- The soft end of a drone's landing leg.
- Datum: leg axis, at the flat end face of a metal foot. The face is 27 mm across and has a 12 mm bore, open for more than 20 mm.
- The leg stands 37.5° from upright. Ground may be rock, sand or sloping.
- Load: 36 N at rest; about 310 N square to the leg if it drifts into a stone.
- Sun, rain, ozone, heat and frost.
- It must stay on when dragged over rock.
- 400 a year.

The leg leans, so level ground meets the pad not at its tip but 37.5° round from it, and a slope meets it elsewhere. A half ball of 13.5 mm radius offers the same curve at every such angle, and its rim runs flush into the 27 mm foot.

A bond on the flat face alone could peel when the foot is dragged. A stud 11.9 mm across and 7 mm long therefore goes into the bore and steadies the pad. It is too soft to take the side load by its shape: 310 N on its 87 mm² at the face is 3.5 N/mm², some three times the shear modulus of such rubber. The bond must take it, at 0.7 N/mm² over the 460 mm² of flat face. EPDM takes glue badly, so both parts are roughened and degreased, the rubber is primed, and face and stud are glued with a toughened cyanoacrylate. Damp and heat weaken this glue on metal, so whether it holds is still open: one glued pad must bear 310 N sideways after a week in warm water and a night of frost, before the rest are made. The 0.05 mm gap all round is for adhesive. A tapered blind hole runs in from the stud's end and leaves 6.5 mm of rubber under it.

EPDM stands sun, ozone and frost. The pad is pressed in a simple mould that parts at the rim, the widest place, so both halves draw freely and the flash line lies at the joint, not on the ground.

CAD program (OpenSCAD, mm):

```openscad
// Foot pad.

$fn = 96;

FOOT_R = 13.5;
FOOT_STUD_D = 12;
FOOT_STUD = 7;
eps = 0.01;

// Half section of the tapered bore, open at the top of the stud
module bore_profile() {
    polygon([
        [-eps, -FOOT_STUD],
        [2.5, -FOOT_STUD],
        [3, FOOT_STUD],
        [3, FOOT_STUD + eps],
        [-eps, FOOT_STUD + eps]
    ]);
}

module pad() {
    rotate_extrude()
        difference() {
            union() {
                // Lower half of the ball
                intersection() {
                    circle(r = FOOT_R);
                    translate([0, -FOOT_R])
                        square(FOOT_R);
                }
                // Stud
                translate([0, -1])
                    square([FOOT_STUD_D / 2 - 0.05, FOOT_STUD + 1]);
            }
            bore_profile();
        }
}

pad();
```
